Between a servo motor's winding and its brake, a piece must carry the shaft's 15 × 35 × 11 rear bearing, whose outer ring slides and is pushed forward with 80 N by a wave washer 1.5 mm high; the radial load is 120 N. From the stator housing's rear face (bore 72 H7) the bearing lies from −6.5 to 4.5 mm and the brake housing (bore 71) begins at 6 mm; both housings are 80 mm square outside with faces 52 mm wide, their corners notched to clear the motor's mounting screws; both joints are sealed to IP65, crossed by four M4 screws on an 82 mm circle at 31° and every 90°, and clocked by a 3 mm dowel at radius 39, 251°. The winding's end, 66.2 mm outside and 42.4 inside, reaches 0.4 mm, its 11 × 5.4 socket stands through to 8.1 mm, centred 28.8 above the axis, an M3 earth screw is needed near it, a brake hub 22.8 mm across must pass at assembly, and the brake begins at 8.7 mm; 10,000 a year.

The winding leaves only a ring-shaped space, so the bearing sits in a hub that dips forward through the winding's middle. The hub is 41 mm outside at its front, and its wall is 3 mm round a 35.01 mm bore in which the outer ring can slide. A floor at 6 mm backs the wave washer. Its 24 mm hole lets the brake hub through with 0.6 mm a side.

Die-cast A380 gives hub, 3 mm web and socket window in one shot. The window is 12.2 × 6.6 mm at the rear and widens forward, so the die draws it. A small boss in front of the web gives the earth screw 5 mm of thread, where the web alone has 3.

A turned spigot on each side, 5 mm long with an O-ring groove, centres and seals the two housings. The dowel is a press fit here, so it stays with this piece when the motor is opened.

CAD program (FreeCAD, mm):

```python
"""Rear shield."""

import FreeCAD as App
import Part
from FreeCAD import Vector
from math import cos, radians, sin, sqrt, tan

FRAME = 80
HALF = FRAME / 2
NOTCH = 26  # half width of each face; the corners are notched for the mounting screws
NOTCH_ROOT = 30  # where a notch's wall meets its 45 degree floor
EDGE_R = 0.8
DRAFT = 1
STOCK = 0.5  # on the machined faces of the die castings
FLANGE_T = 9
HOUSING_L = 92
PLATE_T = 6
REAR_SHIELD_Z = FLANGE_T + HOUSING_L
TIE_PCD, TIE_ANGLE = 82, 31  # the screws that hold the body together
DOWEL_R = 39
DOWEL_ANGLE = 251
CLEAR = {2.5: 2.9, 3: 3.4, 4: 4.5}  # clearance holes
BORE_D = 71
STATOR_D = 72
SPIGOT_L, SPIGOT_PLAY = 5, 0.04
CORD_GROOVE_W = 2
CORD_GROOVE_DEPTH = 1.15
LEAD_IN = 0.5
REAR_BEARING, REAR_BEARING_Z = (15, 35, 11), 94.5  # 6202
REAR_HUB_D, REAR_FLOOR_T, REAR_FLOOR_BORE, REAR_WEB_T, WAVE_H = 41, 2, 24, 3, 1.5
WAVE_Z = REAR_BEARING_Z + REAR_BEARING[2]
PIN_D = 3
PIN_FIT = 0.02
HEADER = (11, 5.4, 10)
HEADER_Y = 28.8
HEADER_PLAY = 0.6
EARTH_R, EARTH_ANGLE, EARTH_THREAD_L = 28, 62, 5


def polar(r, angle):
    return r * cos(radians(angle)), r * sin(radians(angle))


def circle_of(pcd, count, first):
    return [polar(pcd / 2, first + k * 360 / count) for k in range(count)]


TIE_HOLES = circle_of(TIE_PCD, 4, TIE_ANGLE)
DOWEL_HOLE = polar(DOWEL_R, DOWEL_ANGLE)
EARTH_HOLE = polar(EARTH_R, EARTH_ANGLE)


def broken(outline):
    """The outline with its chamfers worked into plain points."""
    points = []
    for k, (r, z, *size) in enumerate(outline):
        if not size:
            points.append((r, z))
            continue
        for other in (outline[k - 1], outline[(k + 1) % len(outline)]):
            way = Vector(other[0] - r, other[1] - z, 0).normalize() * size[0]
            points.append((r + way.x, z + way.y))
    return points


def revolved(outline):
    """The solid of revolution about Z with that half section."""
    points = [Vector(r, 0, z) for r, z in broken(outline)]
    face = Part.Face(Part.makePolygon(points + [points[0]]))
    return face.revolve(Vector(0, 0, 0), Vector(0, 0, 1), 360)


def corner_arcs(points, radius, z=0, inset=0):
    """Start, middle and end of the arc that rounds each corner of a counterclockwise outline.

    The radius is that before the inset: outer corners get tighter, inner ones wider.
    """
    arcs = []
    for k, point in enumerate(points):
        corner = Vector(point[0], point[1], z)
        back, on = [(Vector(other[0], other[1], z) - corner).normalize() for other in (points[k - 1], points[(k + 1) % len(points)])]
        half = back.getAngle(on) / 2
        r = radius - inset if on.cross(back).z > 0 else radius + inset
        arcs.append((corner + back * (r / tan(half)), corner + (back + on).normalize() * (r / sin(half) - r), corner + on * (r / tan(half))))
    return arcs


def rounded(points, radius, z=0, inset=0):
    arcs = corner_arcs(points, radius, z, inset)
    edges = []
    for k, arc in enumerate(arcs):
        edges.append(Part.LineSegment(arcs[k - 1][2], arc[0]).toShape())
        edges.append(Part.Arc(*arc).toShape())
    return Part.Wire(edges)


def drafted(outline, radius, z0, z1, draft):
    """A rounded outline at z0, drawn in by the draft on its way to z1."""
    inset = abs(z1 - z0) * tan(radians(draft))
    return Part.makeLoft([rounded(outline(0), radius, z0), rounded(outline(inset), radius, z1, inset)], True, True)


def quartered(quarters):
    """One outline from four quarters, each given as if it faced +x."""
    turns = [lambda x, y: (x, y), lambda x, y: (-y, x), lambda x, y: (-x, -y), lambda x, y: (y, -x)]
    return [turn(*point) for turn, quarter in zip(turns, quarters) for point in quarter]


def frame_outline(inset=0):
    half, notch, root = HALF - inset, NOTCH - inset, NOTCH_ROOT - inset * (sqrt(2) - 1)
    return quartered([[(half, -notch), (half, notch), (root, notch), (notch, root)]] * 4)


def spigot_outline(bore, root, way):
    """A spigot for that bore with its O-ring groove, from its root to its tip."""
    r, land = (bore - SPIGOT_PLAY) / 2, (SPIGOT_L - CORD_GROOVE_W) / 2
    floor, a, b = bore / 2 - CORD_GROOVE_DEPTH, root + way * land, root + way * (land + CORD_GROOVE_W)
    return [(r, root), (r, a), (floor, a), (floor, b), (r, b), (r, root + way * SPIGOT_L, LEAD_IN)]


def holes(places, d, z0, z1):
    return [Part.makeCylinder(d / 2, z1 - z0, Vector(x, y, z0)) for x, y in places]


SWING = FRAME  # a radius that clears every corner
SPIGOT_BORE_R = 33
REAR_HUB_START = REAR_BEARING_Z - REAR_SHIELD_Z
REAR_FLOOR_Z = WAVE_Z + WAVE_H - REAR_SHIELD_Z
REAR_BORE_OUTLINE = [(REAR_BEARING[1] / 2 + 0.005, REAR_HUB_START, LEAD_IN), (REAR_BEARING[1] / 2 + 0.005, REAR_FLOOR_Z), (REAR_FLOOR_BORE / 2, REAR_FLOOR_Z)]


def header_outline(inset=0):
    x, y = HEADER[0] / 2 + HEADER_PLAY - inset, HEADER[1] / 2 + HEADER_PLAY - inset
    return [(-x, HEADER_Y - y), (x, HEADER_Y - y), (x, HEADER_Y + y), (-x, HEADER_Y + y)]


def header_window():
    """Cast through the rear shield's web, widening to the front."""
    return drafted(header_outline, 1.2, PLATE_T, PLATE_T - REAR_WEB_T - 0.7, -3)


def rear_shield_casting():
    back, nose, tip, web = PLATE_T + STOCK, -SPIGOT_L - STOCK, PLATE_T + SPIGOT_L + STOCK, PLATE_T - REAR_WEB_T
    hub, start, seat, end = REAR_HUB_D / 2, REAR_HUB_START - STOCK, REAR_BEARING[1] / 2 - STOCK, REAR_FLOOR_Z + REAR_FLOOR_T
    part = drafted(frame_outline, EDGE_R, back, -STOCK, DRAFT)
    part = part.fuse(revolved([(0, nose), (STATOR_D / 2 + STOCK, nose), (STATOR_D / 2 + STOCK + 0.2, -STOCK), (BORE_D / 2 + STOCK + 0.2, back),
                               (BORE_D / 2 + STOCK, tip), (0, tip)])).removeSplitter()
    part = part.cut(revolved([(0, nose), (SPIGOT_BORE_R + 0.4, nose), (SPIGOT_BORE_R, web - 0.6), (SPIGOT_BORE_R - 0.6, web), (0, web)]))
    part = part.cut(revolved([(0, tip), (SPIGOT_BORE_R, tip), (SPIGOT_BORE_R - 0.3, PLATE_T), (0, PLATE_T)]))
    # bearing hub, and the boss of the earth screw
    part = part.fuse(revolved([(0, start), (hub, start), (hub + 0.3, web - 0.8), (hub + 1.1, web), (hub + 0.3, PLATE_T), (hub - 0.5, end), (0, end)])).removeSplitter()
    boss_z = PLATE_T - EARTH_THREAD_L
    part = part.fuse(Part.makeCone(6 / 2, 7 / 2, web - boss_z, Vector(*EARTH_HOLE, boss_z))).removeSplitter()
    part = part.cut(header_window())
    part = part.cut(revolved([(0, start), (seat, start), (seat - 0.4, REAR_FLOOR_Z - STOCK, 0.5), (REAR_FLOOR_BORE / 2 - STOCK, REAR_FLOOR_Z - STOCK),
                              (REAR_FLOOR_BORE / 2 - STOCK - 0.2, end), (0, end)]))
    return part.removeSplitter()


part = rear_shield_casting()
part = part.common(revolved([*REAR_BORE_OUTLINE, (REAR_FLOOR_BORE / 2, PLATE_T + SPIGOT_L), *reversed(spigot_outline(BORE_D, PLATE_T, 1)), (SWING, PLATE_T), (SWING, 0),
                             *spigot_outline(STATOR_D, 0, -1), (SPIGOT_BORE_R - 1, -SPIGOT_L), (SPIGOT_BORE_R - 1, REAR_HUB_START)]))
part = part.cut(holes(TIE_HOLES, CLEAR[4], 0, PLATE_T))
part = part.cut(holes([DOWEL_HOLE], PIN_D - PIN_FIT, 0, PLATE_T))
part = part.cut(holes([EARTH_HOLE], 3, 0, PLATE_T))

result = part.removeSplitter()
Part.show(result)
```
